Design the flexible gear of a 50:1 strain wave drive. Depths run from the output flange's seating face toward the motor.
- Flange: 4.985 mm pilot; six M2.5 screws on a 10 mm circle at 40°, 96°, 152°, 208°, 264° and 320°; a 2 mm dowel 5 mm out at 0°. A clamp washer with a 14 mm flat presses from inside.
- Flexible ball bearing, 27 mm outside and 4.5 mm wide, centred at 8.75 mm. It pushes the gear out by 0.31 mm at two opposite places.
- Fixed ring gear: 102 teeth from 8.15 to 10.6 mm deep, tips on 28.6 mm, roots on 29.4 mm, flanks at 15°. Its tooth spaces are 0.357 mm wide at the tips, which a relief 0.06 mm high opens to 0.377 mm. Its bore is 29.5 mm in front of the teeth.
- A fixed floor lies at 12.4 mm.
- 5 N m peak; the wave turns at 400 rpm for 5,000 hours, in grease. 3,000 a year.

Each turn of the wave bends this part twice, some 245 million times in all, so it is thin wherever it flexes. It is a cup 11.4 mm long with 100 teeth. The wall is 0.2 mm, which 5 N m shears at 21 MPa; the diaphragm is 0.18 mm, running out from a stiff 14 mm boss that takes the screws.

Pushed out 0.31 mm at 8 mm from the diaphragm, the wall leans about 2°. The teeth are therefore cut deeper toward the mouth. The bore is crowned by 0.07 mm, so that it bears over the balls and not on the bearing's edges, and the mouth is flared for entry. The teeth are thinned by 0.09 mm to spread the bending over wide roots.

I use 42CrMo4 bar already tempered to 40 HRC, because quenching would warp such walls. The outside and holes are cut while the blank is solid; then it is hollowed, ground inside and hobbed on a mandrel. The tooth roots need a life test.

CAD program (CadQuery, mm):

```python
"""Flexspline. Round, as it is made; fitted, its mouth is sprung oval and into mesh by the wave generator.
The flange's seating face is z = 0, and depths run toward -z; the Z_ values count up from the motor's rear face."""

from math import acos, cos, degrees, pi, radians, sin, tan
import cadquery as cq

REAR_CAP_H, FRONT_CAP_H = 8, 6.5
REAR_HOUSING_H, FRONT_HOUSING_H = 12, 12
PILOT_H = 3
FLANGE_PROUD = 1
FLANGE_H = 7.3  # above its bearing
CROSS_H = 5
RETAINER_T = 1.5
DOWEL_SLOT_W = 2.02
DOWEL_SLOT_L = 2.3
MODULE, PRESSURE_ANGLE, SHIFT = 0.3, 25, -2.7
FLEX_TEETH = 100
CUP_BORE, CUP_L, CUP_WALL, DIAPHRAGM, CUP_CORNER = 27, 11.4, 0.2, 0.18, 0.4
LAND_W, CROWN, CROWN_W = 0.6, 0.07, 4.1  # the bore is crowned, so that the leaning wall bears over the balls and not on the bearing's edges
MOUTH_L, MOUTH_FLARE = 0.4, 0.1  # entry taper, beyond the bearing
FLEX_TIP_D, FLEX_FACE = 28.5, 5
THINNING = 0.09  # of the cup's teeth: wide spaces spread the rim's flexing over wide roots
TAPER_L, TAPER = 3.05, 0.09  # the mouth leans deeper into mesh, so the shift falls toward it by so much a mm
BOSS_D, BOSS_T, CUP_PILOT_D = 14, 0.7, 5  # a small boss leaves the diaphragm wide enough to flex
CUP_SCREWS, CUP_CIRCLE, CUP_SPACING, CUP_HOLE_D = 6, 10, 56, 2.7
RING_SUNK = 8.4
WAVE_H = 4.5
HUB_FLANGE_T = 0.8
HUB_CLEAR = 0.4
MOTOR_BOSS_H = 2
SHEET = 0.5
STATOR_SHEETS = 15
STACK_H = STATOR_SHEETS * SHEET
Z_STACK = REAR_CAP_H
Z_FRONT_CAP = Z_STACK + STACK_H
Z_MOTOR_FACE = Z_FRONT_CAP + FRONT_CAP_H
Z_SEAM = Z_MOTOR_FACE + REAR_HOUSING_H
Z_FACE = Z_SEAM + FRONT_HOUSING_H
Z_FLANGE = Z_FACE + PILOT_H + FLANGE_PROUD
Z_CROSS = Z_FLANGE - FLANGE_H - CROSS_H
Z_CUP = Z_CROSS - RETAINER_T
Z_RING = Z_SEAM - RING_SUNK
Z_HUB = Z_MOTOR_FACE + MOTOR_BOSS_H + HUB_CLEAR
Z_WAVE = Z_HUB + HUB_FLANGE_T
CUP_ROOM_D = CUP_BORE + 2 * CROWN
BALL_PLANE, OVERHANG = Z_WAVE + WAVE_H / 2 - Z_CUP, Z_RING - Z_CUP + CUP_L


def polar(r, angle):
    return r * cos(radians(angle)), r * sin(radians(angle))


CUP_BOLTS = [polar(CUP_CIRCLE / 2, 180 + (k - (CUP_SCREWS - 1) / 2) * CUP_SPACING) for k in range(CUP_SCREWS)]
CUP_DOWEL = (CUP_CIRCLE / 2, 0)


def flex_flank(d, side, shift, place):
    """The point at diameter d on one involute flank of a tooth space that lies at the angle place."""
    alpha = radians(PRESSURE_ANGLE)
    there = acos(MODULE * FLEX_TEETH * cos(alpha) / d)
    half_tooth = degrees((pi / 2 + 2 * shift * tan(alpha) - THINNING / MODULE) / FLEX_TEETH + (tan(alpha) - alpha) - (tan(there) - there))
    return polar(d / 2, place + side * (180 / FLEX_TEETH - half_tooth))


def flex_shift(height):
    """The profile shift at a height above the cup's rim; it falls across the circular spline's face."""
    return SHIFT - TAPER * max(TAPER_L - max(height, OVERHANG), 0)


def flex_teeth(height):
    """The toothed outline at a height above the cup's rim: stub teeth with round roots, which clear the circular spline between the two meshes."""
    shift = flex_shift(height)
    root = MODULE * (FLEX_TEETH + 2 * shift - 2.5)
    foot, step = (root + FLEX_TIP_D) / 2, 360 / FLEX_TEETH
    middle = (foot + FLEX_TIP_D) / 2
    outline = cq.Workplane("XY", origin=(0, 0, height - CUP_L)).moveTo(*flex_flank(FLEX_TIP_D, -1, shift, step / 2))
    for k in range(FLEX_TEETH):
        place = (k + 0.5) * step
        outline = (
            outline
            .threePointArc(flex_flank(middle, -1, shift, place), flex_flank(foot, -1, shift, place))
            .threePointArc(polar(root / 2, place), flex_flank(foot, 1, shift, place))
            .threePointArc(flex_flank(middle, 1, shift, place), flex_flank(FLEX_TIP_D, 1, shift, place))
            .threePointArc(polar(FLEX_TIP_D / 2, place + step / 2), flex_flank(FLEX_TIP_D, -1, shift, place + step))
        )
    return outline.close().val()


def cup_bore():
    """Diameters and heights from the rim to the diaphragm: entry taper, crown with its land, plain wall."""
    return [(CUP_ROOM_D + 2 * MOUTH_FLARE, -CUP_L), (CUP_ROOM_D, MOUTH_L - CUP_L), (CUP_ROOM_D, BALL_PLANE - CROWN_W / 2),
            (CUP_BORE, BALL_PLANE - LAND_W / 2), (CUP_BORE, BALL_PLANE + LAND_W / 2), (CUP_ROOM_D, BALL_PLANE + CROWN_W / 2), (CUP_ROOM_D, -BOSS_T)]


outside, back, band = CUP_ROOM_D + 2 * CUP_WALL, DIAPHRAGM - BOSS_T, FLEX_FACE - CUP_L

# cup and boss, with the corners at the diaphragm rounded
cup = (
    cq.Workplane("XY", origin=(0, 0, band))
    .circle(outside / 2)
    .extrude(back - band)
    .faces(">Z")
    .workplane()
    .circle(BOSS_D / 2)
    .extrude(-back)
)
cup = cup.edges(cq.selectors.RadiusNthSelector(0)).edges("<Z").fillet(CUP_CORNER)
cup = cup.edges(cq.selectors.RadiusNthSelector(-1)).edges(">Z").fillet(CUP_CORNER + CUP_WALL)

# teeth: straight toward the diaphragm, tapered toward the mouth
straight = cq.Workplane(obj=flex_teeth(TAPER_L)).toPending().extrude(FLEX_FACE - TAPER_L)
tapered = cq.Solid.makeLoft([flex_teeth(height) for height in (0, OVERHANG, TAPER_L)], True)
cup = cup.union(straight).union(cq.Workplane(obj=tapered))

bore = (
    cq.Workplane("XZ")
    .polyline([(0, -BOSS_T), (0, -CUP_L)] + [(d / 2, z) for d, z in cup_bore()])
    .close()
    .revolve(360, (0, 0, 0), (0, 1, 0))
    .faces(">Z")
    .edges()
    .fillet(CUP_CORNER)
)
cup = cup.cut(bore)

# for the flange's pilot and screws
holes = (
    cq.Workplane("XY")
    .circle(CUP_PILOT_D / 2)
    .pushPoints(CUP_BOLTS)
    .circle(CUP_HOLE_D / 2)
    .extrude(-BOSS_T)
)
# for a dowel on the x axis: close round the circle, free along the radius
dowel_slot = cq.Workplane("XY").pushPoints([CUP_DOWEL]).slot2D(DOWEL_SLOT_L, DOWEL_SLOT_W).extrude(-BOSS_T)

result = cup.cut(holes).cut(dowel_slot)
```
